Five extension springs of a reformer pull on this crossbar, and the returning carriage knocks against it. It slides lengthwise on two rods and is locked by two vertical pins.

Distances are from its middle; sleeves, bosses and arms are steel and welded in:
- spring hooks at 0, 66 and 132 mm to each side, in lengthwise sleeves 11.1 mm in diameter;
- locking pins at 205 mm, in vertical bosses 20.6 mm in diameter;
- guide rods at 250 mm, in lengthwise sleeves 20.6 mm in diameter;
- stop arms at 178 mm, on the carriage side.

The springs pull up to 257 N in the middle, 193 N at 66 mm and 96 N at 132 mm. An empty carriage that slips knocks each stop arm with an estimated 11 kN. The bar must not take a set. The rails leave 560 mm of width, and there are 17 mm below its axis and 27 mm above. It is in plain view. Yearly need: 1,500.

The knock governs, not the springs. Each stop arm is 27 mm inside its locking pin, so 11 kN bends the bar with 297 Nm; the springs reach only 60 Nm.

A 25.4 mm square tube with a 2 mm wall has a section modulus of about 1,275 mm³, corners allowed for. That gives 233 MPa, right at the 235 MPa yield of S235, so there is no reserve for a harder knock and a thinner wall would bend. The knock is an estimate and needs a test.

The hook holes would weaken the front and back walls, but the welded sleeves put back at least as much section as the holes remove. They also keep the hook nuts from crushing the tube.

Holes are 11.4 and 21 mm, a few tenths over their sleeves. The tube is 532 mm long: 5.5 mm remain beyond the last holes and 14 mm to the rail on each side. It is sawn, drilled in a jig, welded and chromed.

The part in CadQuery (millimetres):

```python
"""Spring bar."""

import cadquery as cq

SIDES = (-1, 1)
CORNER = 1.5  # a tube's corner radius in walls
SPACER_HOLE = 11.4
SPRING_PITCH = 66
SPRING_YS = [i * SPRING_PITCH for i in range(-2, 3)]
SPRING_BAR = 25.4
SPRING_BAR_WALL = 2
SPRING_BAR_L = 532
GUIDE_Y = 250
SLEEVE_HOLE = 21
PLUNGER_Y = 205

bore = SPRING_BAR - 2 * SPRING_BAR_WALL

inside = (
    cq.Workplane("XY")
    .box(bore, SPRING_BAR_L, bore)
    .edges("|Y")
    .fillet((CORNER - 1) * SPRING_BAR_WALL)
)
spacer_holes = (
    cq.Workplane("YZ")
    .pushPoints([(y, 0) for y in SPRING_YS])
    .circle(SPACER_HOLE / 2)
    .extrude(SPRING_BAR, both=True)
)
guide_holes = (
    cq.Workplane("YZ")
    .pushPoints([(s * GUIDE_Y, 0) for s in SIDES])
    .circle(SLEEVE_HOLE / 2)
    .extrude(SPRING_BAR, both=True)
)
plunger_holes = (
    cq.Workplane("XY")
    .pushPoints([(0, s * PLUNGER_Y) for s in SIDES])
    .circle(SLEEVE_HOLE / 2)
    .extrude(SPRING_BAR, both=True)
)

result = (
    cq.Workplane("XY")
    .box(SPRING_BAR, SPRING_BAR_L, SPRING_BAR)
    .edges("|Y")
    .fillet(CORNER * SPRING_BAR_WALL)
    .cut(inside)
    .cut(spacer_holes)
    .cut(guide_holes)
    .cut(plunger_holes)
)
```
